Sliding lower leg of a wearable seat. Datum: centre of its lower end, z up, x forward; mm.

- Slides in guides 34.4 wide × 24.6 deep, with a channel 18.3 wide and 1 deep down the middle of their rear face. At the longest setting their mouth is at z 183.5; at the shortest, a stop plate at z 258.3 must be met within 0.3 past the step.
- Latch, 17 wide × 13 high, at z 211.5: slides in from the rear to x 8.6. Its barbs catch at x 0.2, on faces undercut 20°. A spring in its 5.7 bore, 5.2 across and of 0.6 wire, rests on the leg and pushes it out.
- M5 × 16 thread-forming screw at z 236.5, from the rear through a window in the guides, ending at x 14.8. Its end runs in a groove in their front, which stops the leg from being pulled out.
- Shoe link, 24 wide, on a 4.8 rivet (31.6 under its head) at x 12, z 28. It swings in front, from 27° off straight down to 11° off straight up.
- Rubber foot: socket 27 × 15 × 6.5, web 3.5, 3.5 mm tapping screw.
- Load: 893 N at z −17.5, 18° to the leg.
- Outdoors; 40,000 a year.

The worst section is at the guides' mouth: 893 N × sin 18° × 201 mm = 55 N m. A solid 34 × 24 mm bar would carry that but can't be moulded soundly. I fold the section instead: two grooves from the front and one channel from behind leave flanges 4.3 mm thick, joined by four webs. It keeps about 2,000 mm³ of modulus, so the stress is 28 MPa in glass-filled nylon.

Grooves, channel and latch pocket all draw fore and aft. Ribs 3 mm thick cross the channel every 25 mm. Two low ridges cross the middle of the rear face.

At the foot, two lugs reach forward to the link's pivot, and sloped faces in the fork stop the link at both ends of its swing. The rivet's ends lie in recesses in the lugs. Below, a hollow spigot takes the sideways load off the foot's screw, and a boss carries the washer. The top is 258.1 mm up and has a lead-in.

CAD program (FreeCAD, mm):

```python
"""Inner leg."""

import math
import FreeCAD as App
import Part
from FreeCAD import Vector

THIGH_LEAN = 12                 # knee to hanger bar, behind upright
SHANK_LEAN = 10                 # telescope, top forward
LINK_LEAN = 27                  # heel link, lower end forward
KNEE_SIT = 49                   # to the seated stop, 105 included
LINK_DROP = 10
DRAFT = 0.6
PLAY = 0.3                      # a side, between mouldings that slide
RIVET_HOLE = 5
RIVET_HEAD_D = 7
RIVET_RECESS = 1.3
PROP_ARM, PROP_ARM_ANGLE = 45, 115              # the prop pin from the knee axis
PROP_LENGTH = 90
PROP_SOLE = 6                   # the flat on which it stands, below the guide pin
GUIDE_X = -35
SIDE_PLAY = 0.2
PLATE_T = 3
LOCK_Z = -225
LOCK_PITCH = 25
STEPS_SHORTER = 3
OVERRUN = 0.2                   # of the telescope past its end steps: less than the button's play, so that it always springs in
LEG_END_Z = -436.5
LEG_DEPTH, LEG_R = 24, 2.5
LEG_WIDTH, LEG_SIDE, LEG_WALL, LEG_RIB_T = 34, 4.4, 3.4, 3
LEG_FLANGE, LEG_CHANNEL, GROOVE_Y, GROOVE_WIDTH = 4.3, 9.6, 10.6, 4.6           # its corrugated section
CHEEK_CORE = 9.5                # depth of the core-outs beside the button
LINK_PIVOT_X, LINK_PIVOT_Z, FORK_R = 12, 28, 7.5
FORK_TOP = 52
LINK_FOLD = 11                  # between link and leg when folded, clear of the housing at the shortest step
RIDGE_Z, RIDGE_R, RIDGE_HEIGHT, RIDGE_WIDTH = (107, 132), 1.2, 0.8, 12
STOP_LENGTH = 16
STOP_PILOT = 4.4
STOP_HEAD_D = 8.5
STOP_PROUD = 2.8                # its end in front of the leg
SPIGOT_DEPTH, SPIGOT_WIDTH, SPIGOT_LENGTH, SPIGOT_WALL = 15, 27, 6.5, 2.2
SCREW_D = 3.5
SCREW_PILOT = 3
SCREW_BOSS_D = 7.5
BUTTON_HEIGHT = 13
BUTTON_R = 1.5
BUTTON_WIDTH, BUTTON_LENGTH, BUTTON_TRAVEL, BUTTON_PLAY = 17, 15, 5.9, 0.2
CATCH_X, CATCH_HEIGHT = 12.5, 0.7               # the latch button's barbs
CATCH_HOOK = 20                 # degrees by which barbs and ledges are undercut, so that they draw together when the button springs out
SPRING_D = 5.2
SPRING_WIRE = 0.6
TIP_WEB = 3.5
LINK_LENGTH = 147
LINK_DEPTH = 21
LINK_STEP = 15.5
LINK_X = -4                     # its middle lies behind the pivot, so that it folds up outside the housing
LINK_WIDTH = 24


def tan(degrees):
    return math.tan(math.radians(degrees))


def polar(radius, degrees):
    return radius * math.cos(math.radians(degrees)), radius * math.sin(math.radians(degrees))


def prop_ends(flexion):
    """Prop pin and guide pin in the housing, with the knee bent so much further."""
    x, z = polar(PROP_ARM, PROP_ARM_ANGLE + THIGH_LEAN + SHANK_LEAN + flexion)
    return (x, z), (GUIDE_X, z - math.sqrt(PROP_LENGTH ** 2 - (x - GUIDE_X) ** 2))


PLATE_Z = prop_ends(KNEE_SIT)[1][1] - PROP_SOLE - PLATE_T       # the plate's underside
SHORTEN = STEPS_SHORTER * LOCK_PITCH
LEG_LENGTH = PLATE_Z - SHORTEN - OVERRUN - LEG_END_Z
BUTTON_X, BUTTON_Z = -LEG_DEPTH / 2 - PLAY, LOCK_Z - LEG_END_Z  # in the leg
STOP_SEAT_X, STOP_Z = LEG_DEPTH / 2 + STOP_PROUD - STOP_LENGTH, BUTTON_Z + LOCK_PITCH   # under the next window when the leg is locked
LINK_FOLDED = 180 - LINK_FOLD - LINK_LEAN - SHANK_LEAN          # from its lean

XZ = App.Placement(Vector(0, 0, 0), App.Rotation(Vector(1, 0, 0), 90))


def plane_xy(z):
    return App.Placement(Vector(0, 0, z), App.Rotation())


def plane_yz(x):
    """Its own x runs along y, its own y along z."""
    return App.Placement(Vector(x, 0, 0), App.Rotation(Vector(1, 1, 1), 120))


def outline(corners, plane=XZ):
    """A polygon; a third number rounds that corner."""
    points = [plane.multVec(Vector(corner[0], corner[1], 0)) for corner in corners]
    turns = []
    for i, corner in enumerate(corners):
        point = points[i]
        if len(corner) == 2:
            turns.append([point])
            continue
        radius = corner[2]
        before = (points[i - 1] - point).normalize()
        after = (points[(i + 1) % len(points)] - point).normalize()
        half = before.getAngle(after) / 2
        inward = (before + after).normalize()
        length = radius / math.tan(half)
        turns.append([point + before * length, point + inward * (radius / math.sin(half) - radius), point + after * length])
    edges = []
    for i, turn in enumerate(turns):
        edges.append(Part.LineSegment(turns[i - 1][-1], turn[0]).toShape())
        if len(turn) == 3:
            edges.append(Part.Arc(*turn).toShape())
    return Part.Wire(edges)


def slab(corners, plane, reach):
    """An outline extruded so far to both sides of its plane."""
    way = plane.Rotation.multVec(Vector(0, 0, reach))
    return Part.Face(outline(corners, plane)).translated(way * -1).extrude(way * 2)


def window(plane, x, y, width, height, radius):
    """A rounded rectangle about (x, y) on a plane."""
    return outline([(x + a * width / 2, y + b * height / 2, radius) for a, b in ((-1, -1), (1, -1), (1, 1), (-1, 1))], plane)


def drafted_window(plane, x, y, width, height, radius, length, taper=-DRAFT):
    """A window extruded along the plane's normal, or against it if the length is negative."""
    grow = -abs(length) * tan(taper)
    end = plane.multiply(plane_xy(length))
    return Part.makeLoft([window(plane, x, y, width, height, radius),
                          window(end, x, y, width + 2 * grow, height + 2 * grow, radius + grow)], True, True)


def cored(diameter, land, length):
    """A hole along z from 0: parallel over its land, then drafted to a chamfered mouth."""
    r, mouth = diameter / 2, diameter / 2 + (length - land) * tan(DRAFT)
    profile = outline([(0, 0), (r, 0), (r, land), (mouth, length - 0.4), (mouth + 0.4, length), (0, length)])
    return Part.Face(profile).revolve(Vector(0, 0, 0), Vector(0, 0, 1), 360)


def rivet_hole(x, z, width):
    """A hole across a fork, with a flat recess on each side: for the rivet's head, and for its washer."""
    bore, recess, floor = RIVET_HOLE / 2, RIVET_HEAD_D / 2 + PLAY, width / 2 - RIVET_RECESS
    half = [(bore, floor - 0.3), (bore + 0.3, floor), (recess, floor), (recess + 0.5, width), (0, width)]
    profile = outline([(x + r, y) for r, y in half + [(r, -y) for r, y in reversed(half)]], plane_xy(z))
    return Part.Face(profile).revolve(Vector(x, 0, z), Vector(0, 1, 0), 360)


def drafted_bar(back, front, width, radius, plane):
    """A section whose sides lean in both ways from x = 0."""
    rear, fore = (width / 2 - abs(x) * tan(DRAFT) for x in (back, front))
    return outline([(back, -rear, radius), (0, -width / 2), (front, -fore, radius), (front, fore, radius), (0, width / 2), (back, rear, radius)], plane)


def link_room(swing):
    """What the heel link's body takes up in the leg, when it is swung so far from its lean."""
    place = App.Placement(Vector(LINK_PIVOT_X, 0, LINK_PIVOT_Z), App.Rotation(Vector(0, 1, 0), -LINK_LEAN - SHANK_LEAN - swing))
    width = LINK_WIDTH + 2 * PLAY
    room = Part.makeBox(LINK_DEPTH, width, LINK_LENGTH, Vector(LINK_X - LINK_DEPTH / 2, -width / 2, -LINK_STEP - LINK_LENGTH))
    return room.transformed(place.toMatrix())


POCKET_FLOOR = BUTTON_X + BUTTON_LENGTH + BUTTON_TRAVEL


def on_catch(y):
    """A point of the hooked face on which a barb meets its ledge, in the button's plan."""
    return CATCH_X + (BUTTON_WIDTH / 2 + CATCH_HEIGHT + PLAY - y) * tan(CATCH_HOOK), y


def button_pocket():
    """With a lead-in at its mouth."""
    def section(x, more):
        grow = 2 * ((POCKET_FLOOR - x) * tan(DRAFT) + more) + BUTTON_PLAY
        return window(plane_yz(x), 0, BUTTON_Z, BUTTON_WIDTH + grow, BUTTON_HEIGHT + grow, BUTTON_R + more)

    return Part.makeLoft([section(POCKET_FLOOR, 0), section(0.4 - LEG_DEPTH / 2, 0), section(-0.6 - LEG_DEPTH / 2, 1)], True, True)


def make_inner_leg():
    front, inner = LEG_DEPTH / 2, LEG_WIDTH - 2 * LEG_SIDE
    front_flange, back_flange = plane_yz(front - LEG_FLANGE), plane_yz(LEG_FLANGE - front)
    foot, head, crown = FORK_TOP + LEG_SIDE, BUTTON_Z - BUTTON_HEIGHT / 2 - LEG_SIDE, BUTTON_Z + BUTTON_HEIGHT / 2 + LEG_SIDE
    ribs = [RIDGE_Z[0] + k * LOCK_PITCH for k in range(-1, 4)]

    # The bar, with a lead-in round its top
    leg = Part.makeLoft([drafted_bar(less - front, front - less, LEG_WIDTH - 2 * less, LEG_R - less, plane_xy(z))
                         for z, less in ((0, 0), (LEG_LENGTH - 2, 0), (LEG_LENGTH, 1))], True, True)
    eaves = LEG_LENGTH - LEG_DEPTH * tan(DRAFT)
    leg = leg.common(slab([(-LEG_DEPTH, -1), (LEG_DEPTH, -1), (LEG_DEPTH, eaves), (0, LEG_LENGTH), (-LEG_DEPTH, eaves)], XZ, LEG_WIDTH))

    # Fork for the heel link, with two lugs; the link's stops are the slopes at its two ends
    apex = LINK_PIVOT_X + FORK_R * math.sqrt(2)
    reach = apex - front + LEG_R + 0.5
    fork = slab([(apex - reach, LINK_PIVOT_Z - reach), (apex, LINK_PIVOT_Z, FORK_R), (apex - reach, LINK_PIVOT_Z + reach)], XZ, LEG_WIDTH)
    fork = fork.common(Part.Face(drafted_bar(-front, 2 * apex, LEG_WIDTH, LEG_R, plane_xy(0))).extrude(Vector(0, 0, FORK_TOP)))
    leg = leg.fuse(fork).removeSplitter()
    leg = leg.cut(drafted_window(plane_yz(LEG_WALL - front), 0, (LEG_WALL + FORK_TOP) / 2, inner - 0.4, FORK_TOP - LEG_WALL, 1, 2 * LEG_DEPTH))
    for swing in (-LINK_DROP, LINK_FOLDED):
        leg = leg.cut(link_room(swing))
    leg = leg.cut(rivet_hole(LINK_PIVOT_X, LINK_PIVOT_Z, LEG_WIDTH))

    # Corrugated shank: two grooves in front and a ribbed channel behind leave four webs, and a flange on both faces
    for side in (-1, 1):
        leg = leg.cut(drafted_window(back_flange, side * GROOVE_Y, (foot + head) / 2, GROOVE_WIDTH, head - foot, 2, LEG_DEPTH))
    ends = [foot] + [z + way * LEG_RIB_T / 2 for z in ribs for way in (-1, 1)] + [head]
    for low, high in zip(ends[::2], ends[1::2]):
        leg = leg.cut(drafted_window(front_flange, 0, (low + high) / 2, LEG_CHANNEL, high - low, 2, -LEG_DEPTH))
    for z in RIDGE_Z:
        leg = leg.fuse(Part.makeCylinder(RIDGE_R, RIDGE_WIDTH, Vector(RIDGE_R - RIDGE_HEIGHT - front, -RIDGE_WIDTH / 2, z), Vector(0, 1, 0)))
    leg = leg.removeSplitter()

    # Head: the button's pocket with a pip for the spring, a window on each side with a hooked ledge for its barbs, and core-outs beside and above
    leg = leg.cut(button_pocket())
    pip = Part.makeCone(SPRING_D / 2 - SPRING_WIRE - 0.15, 1.4, 2.5, Vector(POCKET_FLOOR, 0, BUTTON_Z), Vector(-1, 0, 0))
    leg = leg.fuse(pip).removeSplitter()
    top = LEG_LENGTH - LEG_SIDE
    for side in (-1, 1):
        catch = drafted_window(plane_yz(BUTTON_X + CATCH_X), side * (GROOVE_Y - 0.2), BUTTON_Z, GROOVE_WIDTH + 0.4, BUTTON_HEIGHT - 1, 0.6, LEG_DEPTH)
        lip = [on_catch(BUTTON_WIDTH / 2 - 1), on_catch(LEG_WIDTH / 2), (0, 0)]
        leg = leg.cut(catch.cut(slab([(BUTTON_X + x, side * y) for x, y in lip], plane_xy(BUTTON_Z), BUTTON_HEIGHT)))
        relief = drafted_window(plane_yz(CHEEK_CORE - front), side * (BUTTON_WIDTH + LEG_WIDTH) / 4, BUTTON_Z, 2.4, BUTTON_HEIGHT + 4, 1, -LEG_DEPTH)
        leg = leg.cut(relief)
        leg = leg.cut(drafted_window(front_flange, side * (inner + LEG_RIB_T) / 4, (crown + top) / 2, (inner - LEG_RIB_T) / 2, top - crown, 2, -LEG_DEPTH))

    # Boss for the pull-out screw, which a driver reaches through the next lock window
    leg = leg.fuse(Part.makeCone(STOP_HEAD_D / 2 + 2.2, STOP_HEAD_D / 2 + 2.5, LEG_DEPTH - 1, Vector(-front, 0, STOP_Z), Vector(1, 0, 0))).removeSplitter()
    seat = Vector(STOP_SEAT_X, 0, STOP_Z)
    forward = App.Placement(seat, App.Rotation(Vector(0, 1, 0), 90))
    backward = App.Placement(seat, App.Rotation(Vector(0, 1, 0), -90))
    leg = leg.cut(cored(STOP_PILOT, 6, front - STOP_SEAT_X).transformed(forward.toMatrix()))
    leg = leg.cut(cored(STOP_HEAD_D + 2 * SIDE_PLAY, 1, front + STOP_SEAT_X).transformed(backward.toMatrix()))

    # Spigot for the tip, and a boss through its web on which the washer seats
    leg = leg.fuse(drafted_window(plane_xy(0), 0, 0, SPIGOT_DEPTH, SPIGOT_WIDTH, 4, -SPIGOT_LENGTH, 2)).removeSplitter()
    leg = leg.cut(drafted_window(plane_xy(0), 0, 0, SPIGOT_DEPTH - 2 * SPIGOT_WALL, SPIGOT_WIDTH - 2 * SPIGOT_WALL, 1.5, -SPIGOT_LENGTH, -1))
    boss = SPIGOT_LENGTH + TIP_WEB
    leg = leg.fuse(Part.makeCone(SCREW_BOSS_D / 2 - 0.15, SCREW_BOSS_D / 2, boss, Vector(0, 0, -boss))).removeSplitter()
    sink = SCREW_D / 2 + 0.1
    leg = leg.cut(Part.makeCylinder(SCREW_PILOT / 2, boss + LEG_WALL, Vector(0, 0, -boss)))
    leg = leg.cut(Part.makeCone(sink, 0, sink / tan(82 / 2), Vector(0, 0, -boss)))
    return leg.removeSplitter()


result = make_inner_leg()
Part.show(result)
```
